Needed: the fixed part of a small outrunner motor that drives a drone's propeller directly. It carries the wound stator and both bearings, and is screwed to the arm.

Heights count from the mounting face, on the motor's axis.

- Stator: bore 10 mm, outside 22 mm, glued on with its lower face at 6 mm and its top at 11 mm. Its wires hang down to 4.7 mm outside a radius of 6.4 mm.
- Two bearings, 3 × 8 × 4 mm, bonded in: one from 0 to 4 mm, one from 6 to 10 mm.
- Screws from below: four M3, two 16 mm apart at 45° to the arm, two 19 mm apart at 135°, reaching up to 3.5 mm.
- Three 1.6 mm leads leave along the arm, 2 mm up; cooling air must get in.
- The rotor's ring, 27.9 mm across, turns from 4.7 mm upward.
- Loads: 9.5 N upward, 0.11 N m of torque, 0.31 N m of tilting moment.
- 4,000 a year.

Both bearings must share one axis with the stator, because the rotor runs close round it. That makes this a turned part: stator seat and both bearing seats are bored and turned in one chucking, from 6061-T6 bar.

The tube is 9.96 mm outside, which leaves a film of glue in the stator's 10 mm bore. A step 11.5 mm across stops the stator at 6 mm. The bearing seats are 8.02 mm, with room for retaining compound. Between them a 7 mm bore leaves a shoulder 2 mm long; thrust pulls the lower bearing up against it, so the glue doesn't carry the lift.

The flange is 4 mm thick and stays 0.7 mm below the wires. Four 10 mm windows break through its rim, let air in and leads out, and leave four arms 7 mm wide. Each has an M3 thread with 2 mm of metal on either side.

CAD program (build123d, mm):

```python
"""Motor base. Four arms with M3 holes, and a tube with a bearing seat at each end; the stator stands on the step."""

from math import cos, radians, sin
from build123d import *

MOTOR_HOLES = ((16, 45), (19, 135))  # the 16 x 19 M3 pattern: spacing, angle
FLANGE_D, FLANGE_T, WINDOW_R, WINDOW_AT = 25.6, 4, 5, 12
TUBE_D, TUBE_H, STEP_D, TUBE_BORE = 9.96, 10, 11.5, 7  # glue gap under the stator
BEARING_W = 4
BEARING_SEAT = 8.02  # bored H7, with a gap for retaining compound
STATOR_Z = 6
LEAD_IN = 0.3


def polar(r, angle):
    return r * cos(radians(angle)), r * sin(radians(angle))


MOTOR_SCREWS = [polar(way * spacing / 2, angle) for spacing, angle in MOTOR_HOLES for way in (1, -1)]

seat, bore, tube = BEARING_SEAT / 2, TUBE_BORE / 2, TUBE_D / 2
with BuildPart() as base:
    with BuildSketch(Plane.XZ):
        Polygon((seat + LEAD_IN, 0), (FLANGE_D / 2, 0), (FLANGE_D / 2, FLANGE_T), (STEP_D / 2, FLANGE_T), (STEP_D / 2, STATOR_Z), (tube, STATOR_Z),
                (tube, TUBE_H - LEAD_IN), (tube - LEAD_IN, TUBE_H), (seat + LEAD_IN, TUBE_H), (seat, TUBE_H - LEAD_IN), (seat, TUBE_H - BEARING_W),
                (bore, TUBE_H - BEARING_W), (bore, BEARING_W), (seat, BEARING_W), (seat, LEAD_IN), align=None)
    revolve(axis=Axis.Z)
    with PolarLocations(WINDOW_AT, 4):
        Hole(WINDOW_R)  # air comes in here, and the leads go out
    with Locations(*MOTOR_SCREWS):
        Hole(1.5)  # tapped M3

result = base.part
```
